Position: on top of a 35 mm carbon tube, just inboard of a drone's motor. Distances run inward from the rotor axis; heights are from the tube's axis.

The cover houses a potted motor controller, 58 × 30 × 11 mm, glued under its roof from 76 to 134 mm. The controller sheds its heat through that face. A rubber grommet, 28 × 19 mm, sits in the tube at 118 mm and stands 2 mm above it, to height 19.5. Three 4.2 mm phase leads, 7.2 mm apart, run to the round motor base, 44 mm in radius, and enter it at height 28. They must not be pinched.

A strap under the tube holds the cover. Its two M3 × 16 screws come up at 141 mm, 23 mm to each side, with heads seated at height −8.5, and pull about 670 N each. The strap's top face is at height −0.5; leave a 1 mm pinch gap.

Propeller blades sweep above, so stay below 50 mm. Spray and washing are daily. We build 12,000 a year.

The controller needs a way out for its heat, so the cover is aluminium: the roof passes the heat to the propeller's downwash. Die casting gives the 1.6 mm wall at this volume. The screw holes are drilled and tapped, and the casting is powder coated.

The strap pulls close to one end, and a cover resting only there would tip onto the leads. It therefore stands on the tube in two places: its inner end wall, and two feet 58 mm from the rotor. The strap acts between them, about 4 mm from the wall's middle and 83 mm from the feet, so the feet carry only about a twentieth of the pull. The phase leads pass between the feet.

The box is 42 mm wide and reaches 41 mm above the tube's axis. A narrow neck covers the leads and follows the round motor base. The edge lies at height 12 along the sides and steps down to 0.5 at the strap. There, lugs 7 mm deep give the M3 screws their thread.

The part in build123d (millimetres):

```python
"""Controller cover."""

import functools
import math
from build123d import *

DRAFT = 0.6  # mouldings
CAST_DRAFT = 2
TUBE_D = 35
MOTOR_R = 44
SPLIT = 0.5
ESC_START, ESC_W, ESC_HEM, ESC_TOP, ESC_NECK, ESC_WALL = -146, 21, 12, 41, 33, 1.6
ESC_FOOT_X, ESC_FOOT_Y, ESC_FOOT_T = -58, 11, 1.2  # the cover's nose stands on the tube on two feet
STRAP_W = 10
STRAP_SCREWS = [(ESC_START + STRAP_W / 2, y) for y in (-23, 23)]  # tightened to 0.4 N m
X = Vector(1, 0, 0)
Z = Vector(0, 0, 1)
ADD, CUT, KEEP = Mode.ADD, Mode.SUBTRACT, Mode.INTERSECT


def polygon(points, plane=Plane.XY, r=0):
    with BuildSketch(plane) as sketch:
        Polygon(*points, align=None)
        if r:
            fillet(sketch.vertices(), r)
    return sketch.sketch


def oblong(u0, u1, v0, v1, plane=Plane.XY, r=0):
    (u0, u1), (v0, v1) = sorted((u0, u1)), sorted((v0, v1))
    return polygon([(u0, v0), (u1, v0), (u1, v1), (u0, v1)], plane, r)


def facing(at, way):
    return Plane(origin=at, z_dir=way)


def turn(profile, plane=Plane.XY, mode=ADD):
    """Revolves (radius, height) points about the plane's normal."""
    section = polygon(profile, Plane(plane.origin, x_dir=plane.x_dir, z_dir=-plane.y_dir))
    revolve(section, Axis(plane.origin, plane.z_dir), mode=mode)


def boss(d, places, way, length, lean=0.0, mode=ADD):
    """Round bosses or pins, d across at each place and narrowing by lean along the way."""
    with Locations(*[facing(at, way) for at in places]):
        foot = (Align.CENTER, Align.CENTER, Align.MIN)
        if lean:
            Cone(d / 2, d / 2 - lean * length, length, align=foot, mode=mode)
        else:
            Cylinder(d / 2, length, align=foot, mode=mode)


def block(x0, x1, y0, y1, z0, z1, r=0, taper=0, mode=ADD):
    """A rectangle at z0, drawn to z1."""
    extrude(oblong(x0, x1, y0, y1, Plane.XY.offset(z0), r), z1 - z0, taper=taper, mode=mode)


def ribs(lines, z0, z1, t, taper=DRAFT):
    with BuildPart(mode=Mode.PRIVATE) as net:
        feet = []
        for a, b in lines:
            run = Vector(b) - Vector(a)
            feet.append(oblong(0, run.length, -t / 2, t / 2, Plane(Vector(a) + Z * z0, x_dir=run, z_dir=Z)).face())
        extrude(feet, z1 - z0, taper=taper)
    return net.part


def hole(at, along, d, depth, **more):
    """A drilled hole; tap and tap_depth if it is threaded, ream if it is reamed."""
    return dict(at=tuple(Vector(at)), along=tuple(Vector(along)), d=d, depth=depth, **more)


def drill(holes):
    for h in holes:
        r, point = h.get("ream", h["d"]) / 2, 0.3 * h["d"]
        mouth = [(h["tap"] / 2, 0), (h["tap"] / 2, h["tap_depth"]), (r, h["tap_depth"])] if "tap" in h else [(r, 0)]
        turn([(0, 0), *mouth, (r, h["depth"]), (0, h["depth"] + point)], facing(h["at"], h["along"]), CUT)


def facet(at, heading, lean):
    """A face through a point; it looks toward heading (0 is +x) and leans back from upright (90 is a roof, -90 a floor)."""
    h, b = math.radians(heading), math.radians(lean)
    return Vector(at), Vector(math.cos(h) * math.cos(b), math.sin(h) * math.cos(b), math.sin(b))


def faceted(facets, edge, grow=0):
    """A block trimmed to the facets, all edges rounded; grow moves its whole skin outward."""
    with BuildPart(mode=Mode.PRIVATE) as body:
        Box(1400, 1400, 1400)
        for at, normal in facets:
            split(bisect_by=facing(at, normal).offset(-edge), keep=Keep.BOTTOM)
        offset(amount=edge + grow, kind=Kind.ARC)
    return body.part


def along_tube(r, x0, x1, mode=ADD):
    boss(2 * r, [(x0, 0, 0)], X, x1 - x0, mode=mode)


ESC_HOLES = [hole((x, y, SPLIT), Z, 2.5, 9.5, tap=3, tap_depth=8.5) for x, y in STRAP_SCREWS]


@functools.cache
def esc_form(inset):
    top = [facet((0, 0, ESC_TOP), 0, 90), facet((-62, 0, ESC_TOP), 0, 56), facet((ESC_START + 4, 0, ESC_TOP), 180, 45)]
    walls = [facet((ESC_START, 0, SPLIT), 180, CAST_DRAFT), facet((0, 0, -10), 0, -90), facet((-20, 0, 0), 0, 0),
             *[f for side in (1, -1) for f in (facet((0, side * ESC_W, ESC_HEM), side * 90, CAST_DRAFT), facet((0, side * (ESC_W - 3), ESC_TOP), side * 90, 45))]]
    with BuildPart() as form:
        add(faceted(top + walls, 2.6, -inset))
        with BuildPart():  # neck over the phase leads
            extrude(polygon([(-14 + inset, 0), (14 - inset, 0), (12.5 - inset, ESC_NECK - inset), (inset - 12.5, ESC_NECK - inset)],
                            Plane.YZ.offset(-60), 3.5 - inset), 30)
    return form.part


def under_hem():
    """All that lies below the cover's edge, which steps down to the strap at its inner end."""
    step, start = ESC_START + STRAP_W, ESC_START - 40
    return polygon([(start, -40), (start, SPLIT), (step, SPLIT), (step + 1, ESC_HEM), (0, ESC_HEM), (0, -40)], Plane.XZ)


drilled = True

with BuildPart() as cover:
    add(esc_form(0))
    for x, y in STRAP_SCREWS:
        block(x - 4.8, x + 4.8, y - math.copysign(7, y), y + math.copysign(3.8, y), SPLIT, SPLIT + 7, r=1.2, taper=CAST_DRAFT)
    add(esc_form(ESC_WALL), mode=CUT)
    extrude(under_hem(), 40, both=True, mode=CUT)
    with BuildPart():  # the strap draws the feet down on the tube, and the phase leads pass between them
        add(ribs([((ESC_FOOT_X, side * ESC_FOOT_Y), (ESC_FOOT_X, side * ESC_W)) for side in (1, -1)], ESC_HEM, ESC_TOP, ESC_FOOT_T, -CAST_DRAFT))
        add(esc_form(ESC_WALL / 2), mode=KEEP)
    fillet(cover.edges(Select.NEW), 0.6)
    along_tube(TUBE_D / 2, ESC_START - 1, 0, CUT)
    turn([(0, 0), (MOTOR_R + 0.9, 0), (MOTOR_R + 0.1, ESC_TOP), (0, ESC_TOP)], mode=CUT)
    if drilled:
        drill(ESC_HOLES)

result = cover.part
```
